Two of these blades make up a clockwise propeller on a crop-spraying drone, and must swing, against a little friction, so that they fold for transport and straighten when spun. Each turns on a 10 mm steel bush, 33 mm from the rotor's axis, in a 6 mm space between a nylon washer below and a rubber one above, which is squeezed from 3 mm to 2.5 and gives the friction; the flat flank of the hub's centre block, 16.05 mm from the pivot, has to stop it at 90° either side of straight. At 3,650 rpm the blade lifts 71 N, and in hover, at 2,650 rpm, about half that. The nearest neighbouring rotor axis is 958 mm away and carries an equal propeller. Yearly need: 900, all exposed to spray and dust.

At full speed a blade of about 75 g, with its centre of mass 188 mm from the axis, pulls with 0.075 x 0.188 x 382² = 2.1 kN. The root is 6 mm thick and bears 34 MPa on the bush; beside the hole, 131 mm² carries 16 MPa. Glass-filled nylon stands that, and moulding repeats the twisted shape 900 times a year, so blades can be replaced singly.

The root is 32 mm wide, so its flanks meet the centre block at a right angle. From there a neck blends into the aerofoil without a step, because it bends once a turn in forward flight and a step would start a crack. Its fatigue life still needs a test.

The tip lies 399 mm from the pivot, a rotor of 864 mm, which leaves 94 mm to the neighbour. Pitch falls from 18° near the root to 6° at the tip, as the speed rises outward. The chord is widest, 64.5 mm or 62 mm in plan, at 125 mm from the pivot.

CAD program (CadQuery, mm):

```python
"""Blade CW. The origin lies on the pivot, 33 mm from the rotor's axis, at half the root's thickness; x runs to the tip and z up."""

import math
import cadquery as cq

ROOT_T = 6
ROOT_R = 16
ROOT_L = 16
BUSH_D = 10
BLADE_NECK = [(ROOT_L, ROOT_R, -ROOT_R, 0, ROOT_T, 0, ROOT_T), (30, 16, -17, 3, 4.4, 0.1, 3.6), (50, 18, -23, 12, 4.2, 0.7, 2)]   # it flexes once a turn, and leaves the root without a step
AEROFOIL = [(80, 22, -33, 18, 4.5, 1.8), (125, 25, -37, 16, 4.4, 2.4), (180, 23, -33, 13, 4.2, 2.2),
            (240, 19.5, -28, 10, 3.8, 1.9), (300, 16, -22.5, 8, 3.2, 1.5), (350, 12, -17, 7, 2.6, 1.1), (380, 8, -13.5, 6.5, 2.1, 0.8), (399, 1, -10, 6, 1.6, 0.3)]
BLADE_EDGE = 0.9
BLADE = BLADE_NECK + [(*station, BLADE_EDGE) for station in AEROFOIL]


def blade_curve(station, hand, side):
    """From the leading to the trailing edge: side 1 is the back, -1 the face and 0 the camber line."""
    x, lead, trail, pitch, thick, camber, edge = station
    points = []
    for u, arch, full in ((0, 0, 0), (0.06, 0.6, 1.5), (0.5, 1.9, 1.1), (1, 0, 0)):
        y = lead + (trail - lead) * u
        z = y * math.tan(math.radians(pitch)) + camber * arch + side * (edge + (thick - edge) * full) / 2
        points.append(cq.Vector(x, hand * y, z))
    return cq.Edge.makeBezier(points)


hand = -1

sections = []
for station in BLADE:
    back, face = blade_curve(station, hand, 1), blade_curve(station, hand, -1)
    sections.append(cq.Wire.assembleEdges([
        back,
        cq.Edge.makeLine(back.endPoint(), face.endPoint()),
        face,
        cq.Edge.makeLine(face.startPoint(), back.startPoint()),
    ]))
blade = cq.Workplane(obj=cq.Solid.makeLoft(sections))

root = (
    cq.Workplane("XY")
    .moveTo(0, -ROOT_R)
    .lineTo(ROOT_L, -ROOT_R)
    .lineTo(ROOT_L, ROOT_R)
    .lineTo(0, ROOT_R)
    .threePointArc((-ROOT_R, 0), (0, -ROOT_R))
    .close()
    .extrude(ROOT_T / 2, both=True)
)
bore = cq.Workplane("XY").circle((BUSH_D + 0.2) / 2).extrude(ROOT_T, both=True)

result = root.union(blade).cut(bore)
```
